The lift chain of a pallet robot is tensioned by pushing its gearbox along the floor plate. I need the fixed abutment for the M6 × 40 jack screw that pushes it.

Datum: the floor's top face, and the gearbox's face in its normal position. From there the gearbox can move 4 mm toward the abutment and 22 mm away. The screw's axis is 22 mm above the floor, which is 6 mm steel.

The gearbox stands on an 8 mm plate that slides flat on the floor and surrounds the abutment with a slot 26 mm wide, so nothing may stick out at the foot. The screw may have to hold the chain's full pull, 0.5 kN. One per robot, 60 a year.

A small upright plate does this, laser-cut from 8 mm S355 so that it can be welded to the steel floor.

The sliding plate rules out a weld bead on the upper side. A 16 mm tab therefore goes through a slot in the floor and is welded from below. At 24 mm wide, the lug keeps 1 mm to each side of the plate's slot.

The M6 thread is tapped straight into the lug, where 8 mm of thickness gives it more than one diameter of thread. The lug rises 34 mm, which leaves 9 mm of metal above the hole, and its top corners are rounded.

The weld holds the tab at the floor's underside, 28 mm below the screw's axis, so with 0.5 kN the tab bends under 14 N m. On its section of 16 × 8 mm (171 mm³) that is 82 MPa, low enough for the lug not to yield and let the chain go slack.

It is powder coated with the frame, with the thread masked.

The part in CadQuery (millimetres):

```python
"""Jack lug. The floor's top face is at z = 42.
y = 0 is the lug's face toward the gearbox, 5 mm from the gearbox's face in its normal position."""

import cadquery as cq

FLOOR_Z = 42
FLOOR_T = 6
PLATE_T = 8
PUSH_Z = 64
PUSH_W = 24

PUSH_TAB = (PUSH_W - 8, PLATE_T, FLOOR_T)

lug = (
    cq.Workplane("XY", origin=(0, 0, FLOOR_Z))
    .box(PUSH_W, PLATE_T, PUSH_Z + PUSH_W / 2 - FLOOR_Z, centered=(True, False, False))
    .edges("|Y and >Z")
    .fillet(6)
)
tab = cq.Workplane("XY", origin=(0, 0, FLOOR_Z - FLOOR_T)).box(*PUSH_TAB, centered=(True, False, False))
hole = cq.Workplane("XZ").center(0, PUSH_Z).circle(6 / 2).extrude(-PLATE_T)

result = lug.union(tab).cut(hole)
```
